A servo sits in the left tail panel of a drone, loaded from below through an opening of 70.4 x 56.2 mm in the 0.8 mm lower skin, and it needs a frame that holds it, rims the opening and takes a flat cover 13.5 mm below the output axis. That axis is parallel to the hinge. From the point where it meets the middle plane of the servo's arm, the opening reaches 56.2 mm inboard, 14.2 mm outboard, 33 mm behind and 23.2 mm ahead. The servo's screws, tapping screws of 2.2 x 6.5 mm like the cover's, lie 42.5 mm inboard and 19 mm behind, and 12 mm inboard and 13.5 mm ahead, with lugs that seat 1 mm above the axis; the upper skin's inside is 8 to 12 mm above, a web stands 33 mm behind, a spar 26 mm ahead, and a 10.5 x 4.5 x 16 mm socket enters from inboard, 4 mm behind. The servo pushes with 2.4 N m on a 22 mm arm, outdoors; 100 a year.

At its peak the servo pushes with 2.4 / 0.022 = 109 N, and this goes through two small screws into the frame and on into the upper skin. So the lugs' posts rise from their seats right up to the upper skin and merge with the side walls.

The frame is a rectangle of 70 x 55.8 mm with 1.4 mm walls and rounded corners, 0.2 mm clear of the opening all round. Its top edge is cut to the upper skin's inside and bonded there. Its lower edge stands out of the lower skin to a level rim for the cover, since the skin itself slopes. Four round posts in the corners take the cover's tapping screws.

A collar outside the inboard wall holds the socket, with its mouth flush inside, so the servo can be unplugged and changed through the opening. The sloping top and small bosses suit sintered PA12, left white.

The part in CadQuery (millimetres):

```python
"""Left tail servo frame, in the tail panel's own frame: x = 0 lies at the aircraft's centre plane and the panel runs toward -x, y points forward, z up.
The servo's output axis lies at z = 0, LINK ahead of the hinge."""

import math
import cadquery as cq

BOND = 0.1
SKIN = 0.8
WALL = 1.4
SMALL_PILOT = 1.7
TAIL_Z, ANHEDRAL = 400, 41.5
TAIL_SKIN_END, SHOE_R = 578, 4
TAIL_TIP = (TAIL_Z - SHOE_R) / math.sin(math.radians(ANHEDRAL))  # the panel ends in a rounded edge of radius SHOE_R, which stands on the floor
TAIL_PLAN = [  # x, leading edge, trailing edge
    (40, -1030, -1410), (68, -1078, -1404), (78, -1102, -1402), (90, -1124, -1400), (106, -1141, -1398), (126, -1153, -1397),
    (160, -1165, -1398), (360, -1218, -1407), (TAIL_SKIN_END, -1275, -1417), (590, -1282, -1417), (TAIL_TIP, -1296, -1415)]
TAIL_SPAR_Y, TAIL_SWEEP = -1200, 11.3  # where the spars would meet; their sweep
TAIL_THICK = (31.5, 17.5)  # at the centre plane and at the skin's end
RUDDERVATOR = (141, -1319, 0, -6.2)
RUDDERVATOR_HORN = 95
LINK = 46
SERVO_BAY = (-56, 14, 13.2, 69)
SERVO_COVER_Z = -13.5
SERVO_LUGS = ((-42.5, -19), (-12, 13.5))
SERVO_SOCKET = (10.5, 4.5, 16)
SERVO_LEAD_Y = 42


def smooth(rows, x):
    """The row at x, on curves through the given rows that never overshoot them."""
    k = max(0, min(len(rows) - 2, sum(r[0] <= x for r in rows) - 1))
    step = lambda i: rows[i + 1][0] - rows[i][0]
    t, out = (x - rows[k][0]) / step(k), []
    for c in range(1, len(rows[0])):
        rate = lambda i: (rows[i + 1][c] - rows[i][c]) / step(i)

        def slope(i):
            if i in (0, len(rows) - 1):
                return rate(min(i, len(rows) - 2))
            a, b = 2 * step(i) + step(i - 1), step(i) + 2 * step(i - 1)
            return (a + b) / (a / rate(i - 1) + b / rate(i)) if rate(i - 1) * rate(i) > 0 else 0

        out.append((1 - t) ** 2 * ((1 + 2 * t) * rows[k][c] + t * step(k) * slope(k)) + t * t * ((3 - 2 * t) * rows[k + 1][c] + (t - 1) * step(k) * slope(k + 1)))
    return out


def steps(a, b, count):
    return [a + (b - a) * k / count for k in range(count + 1)]


def slab(x, y, z):
    return cq.Workplane("XY", origin=(x[0], y[0], z[0])).box(x[1] - x[0], y[1] - y[0], z[1] - z[0], centered=False)


def tail_row(x):
    """Leading edge, crest, trailing edge and half thickness at x."""
    lead, trail = smooth(TAIL_PLAN, x)
    half = (TAIL_THICK[0] + (TAIL_THICK[1] - TAIL_THICK[0]) * x / TAIL_SKIN_END) / 2
    return lead, TAIL_SPAR_Y - x * math.tan(math.radians(TAIL_SWEEP)), trail, half


def foil_curve(x, side, inset, end):
    """One side of the section at x, from the leading edge to end: a round nose and crest, and a straight run toward the trailing edge."""
    lead, crest, trail, half = tail_row(x)
    sweep, points = (tail_row(x + 0.1)[0] - tail_row(x - 0.1)[0]) / 0.2, []
    long, high = lead - SKIN * math.hypot(1, sweep) - crest, half - SKIN
    for a in (0, 0.07, 0.16, 0.28, 0.42, 0.58, 0.75, 0.94, 1.14, 1.35, math.pi / 2):  # the wall keeps its thickness round the nose
        out = cq.Vector(0, high * math.cos(a), side * long * math.sin(a)).normalized()
        inner = cq.Vector(x, crest + long * math.cos(a), side * high * math.sin(a))
        points.append(inner + out * ((SKIN - inset) * math.hypot(1, sweep * math.cos(a) * out.y)))
    for y in steps(crest, end, 8)[1:]:
        s = (crest - y) / (crest - trail - min(inset, SKIN))
        z = SKIN - inset + high * (1 - s * s / 0.64 if s < 0.4 else 1.25 * (1 - s))
        points.append(cq.Vector(x, y, side * z))
    run = [0]
    for a, b in zip(points, points[1:]):
        run.append(run[-1] + (b - a).Length)
    return cq.Edge.makeSpline(points, parameters=[r / run[-1] for r in run])


def foil_wire(x, inset, end):
    up, down = (foil_curve(x, side, inset, end) for side in (1, -1))
    return cq.Wire.assembleEdges([up, cq.Edge.makeLine(up.endPoint(), down.endPoint()), down])


def foil(start, stop, inset, end):
    """A solid length of tail, inset below its surface."""
    return cq.Solid.makeLoft([foil_wire(x, inset, end) for x in steps(start, stop, 5)])


# x runs outward along the hinge, y forward
RUDDERVATOR_BAY = cq.Location(RUDDERVATOR[:3], (0, 0, 1), RUDDERVATOR[3]) * cq.Location((RUDDERVATOR_HORN, 0, 0))
BAY_SIZE = (SERVO_BAY[1] - SERVO_BAY[0], SERVO_BAY[3] - SERVO_BAY[2])
BAY_MIDDLE = ((SERVO_BAY[0] + SERVO_BAY[1]) / 2, (SERVO_BAY[2] + SERVO_BAY[3]) / 2)
BAY_SOCKET = (SERVO_BAY[0] + WALL, SERVO_LEAD_Y, 0)  # its mouth is flush with the frame's inside
LINING = SKIN + BOND


def servo_frame(bay):
    """It hangs from the upper skin round the servo, and stands out through the lower one to take the cover."""
    x, y, _ = bay.toTuple()[0]
    base = cq.Workplane("XY", origin=(*BAY_MIDDLE, SERVO_COVER_Z))
    screws = base.rarray(BAY_SIZE[0] - 8, BAY_SIZE[1] - 8, 2, 2)
    piece = (
        base.rect(*BAY_SIZE).extrude(45).edges("|Z").fillet(4)
        .cut(base.rect(BAY_SIZE[0] - 2 * WALL, BAY_SIZE[1] - 2 * WALL).extrude(45).edges("|Z").fillet(3))
        .union(screws.circle(3.4).extrude(45))
    )

    (ax, ay), (bx, by) = SERVO_LUGS
    piece = (
        piece
        .union(slab((SERVO_BAY[0] + 1, ax + 3.5), (LINK + ay - 4, LINK + ay + 4), (1, 30)))
        .union(slab((bx - 4, bx + 4), (LINK + by - 3.5, SERVO_BAY[3] - 1), (1, 30)))
    )

    skin = foil(x - 65, x + 35, LINING, y - 5).moved(bay.inverse)
    piece = piece.cut(slab((-200, 200), (-200, 200), (2, 60)).cut(skin))

    lugs = cq.Workplane("XY").pushPoints([(u, LINK + v) for u, v in SERVO_LUGS])
    piece = (
        piece
        .cut(screws.circle(SMALL_PILOT / 2).extrude(8))
        .cut(lugs.circle(SMALL_PILOT / 2).extrude(7))
    )

    socket = cq.Workplane("YZ", origin=BAY_SOCKET)
    piece = (
        piece
        .union(socket.workplane(offset=-6).rect(SERVO_SOCKET[0] + 3, SERVO_SOCKET[1] + 3).extrude(5).edges("|X").fillet(1))
        .cut(socket.workplane(offset=-7).rect(SERVO_SOCKET[0] + 2 * BOND, SERVO_SOCKET[1] + 2 * BOND).extrude(8).edges("|X").fillet(0.5))
    )
    return cq.Workplane(obj=piece.val().moved(bay))


right = servo_frame(RUDDERVATOR_BAY)

result = right.mirror("YZ")
```
